Customers bolt their own grippers and torches to a hired robot, again and again. This part is the face they bolt to.

- The tool side has the holes and recess of ISO 9409-1-63-4-M6: four M6 threads on a 63 mm circle, a 40 mm centring recess and a 6 mm dowel hole on the same circle.
- The tool face lies 12 mm ahead of the gearbox's output face.
- The output disc is 54 mm across, with eight M3 threads on a 48 mm circle.
- The gearbox's fixed casing, 69 mm across, ends 4 mm behind the output face.
- Peak torque is 34 N m. The tool weighs up to 6 kg.
- No screw head may stand above the tool face.
- 300 a year.
- A 4 mm gauge must find the flange's zero position at the rim, opposite the dowel.

Threads that strangers use every week should be steel, so I turn the flange from C45 bar and blacken it. Aluminium would wear at the M6 threads first.

The disc is 76 mm across, which leaves 3.5 mm outside the M6 threads. They lie beyond the edge of the 54 mm output disc, so the rim can reach 2 mm back past it. The holes then run through 14 mm of steel, and 2 mm still separates the rim from the fixed casing. With threads right through, a customer's screw that reaches more than 16 mm past the tool face would jam the flange against that casing. So only the first 11 mm have full thread. The last 3 mm are left to the tap's run-out in a 5 mm drilled hole, where an M6 screw binds. A screw that binds there doesn't clamp the tool, so "M6, max 11 mm deep" is laser-marked on the rim after blackening. The same 2 mm lip centres the flange on the gearbox.

Eight M3 screws hold it from the front, with their heads in 6 mm deep bores. At 34 N m each carries 34 / (8 × 0.024) = 177 N, a clamping force of 1.2 kN at a friction of 0.15.

The centring recess is 6 mm deep, with a 20 mm hole in the middle. A notch 4 mm wide in the rim takes the gauge.

The model, in CadQuery:

```python
"""Output flange. Z points out of the tool face, from the wrist's centre: the gearbox's output face is at z = 109, the tool face at z = 121."""

import cadquery as cq

LEAD_IN = 0.5  # chamfer at every seat and spigot
PLAY = 0.03
PITCH = {3: 0.5, 4: 0.7, 5: 0.8, 6: 1, 8: 1.25, 10: 1.5, 12: 1.75, 16: 2}  # ISO 261 coarse
CLEAR = {3: 3.4, 4: 4.5, 5: 5.5, 6: 6.6, 8: 9, 10: 11, 16: 18}
MARK_W = 4  # zero marks: a slot on each side of a joint, which line up for a 4 mm gauge
WRIST_FRONT = 76
FLANGE_D, FLANGE_X = 76, 121
TOOL_PCD, TOOL_PILOT = 63, 40  # ISO 9409-1-63-4-M6
TOOL_THREAD = 11  # full thread, as laser-marked on the rim; the run-out behind it stops a long screw short of the gearbox's casing

# unit 17 with an input shaft
OUT_D = 54
OUT = 33  # the output's face; below the seat if negative
OUT_PCD, OUT_N, OUT_M = 48, 8, 3

OUTPUT_6_X, DOWEL_AT = WRIST_FRONT + OUT, [(TOOL_PCD / 2, 0)]
# turned profile of (radius, z)
FLANGE = [
    (10, OUTPUT_6_X),
    ((OUT_D + PLAY) / 2, OUTPUT_6_X),
    ((OUT_D + PLAY) / 2, OUTPUT_6_X - 2),
    (FLANGE_D / 2, OUTPUT_6_X - 2),
    (FLANGE_D / 2, FLANGE_X),
    (TOOL_PILOT / 2, FLANGE_X),
    (TOOL_PILOT / 2, FLANGE_X - 6),
    (10, FLANGE_X - 6),
]

piece = (
    cq.Workplane("XZ")
    .polyline(FLANGE)
    .close()
    .revolve(360, (0, 0, 0), (0, 1, 0))
    # rim and tool pilot
    .faces(">Z").edges().chamfer(LEAD_IN)
    # seat on the gearbox's output, then the rim's back
    .faces("<Z").edges(cq.selectors.RadiusNthSelector(0)).chamfer(LEAD_IN)
    .faces("<Z").edges(cq.selectors.RadiusNthSelector(-1)).chamfer(1)
)

result = (
    piece.copyWorkplane(cq.Workplane("XY", origin=(0, 0, FLANGE_X)))
    # screws, with head room
    .polarArray(OUT_PCD / 2, 22.5, 360, OUT_N)
    .cboreHole(CLEAR[OUT_M], 6, 6)
    # tool screws: the tap drill comes out at the rim's back
    .polarArray(TOOL_PCD / 2, 45, 360, 4)
    .cboreHole(6 - PITCH[6], 6, TOOL_THREAD)
    # dowel
    .pushPoints(DOWEL_AT)
    .hole(6)
    # mark 6
    .pushPoints([(-FLANGE_D / 2 - 2, 0)])
    .slot2D(4 + MARK_W, MARK_W)
    .cutThruAll()
)
```
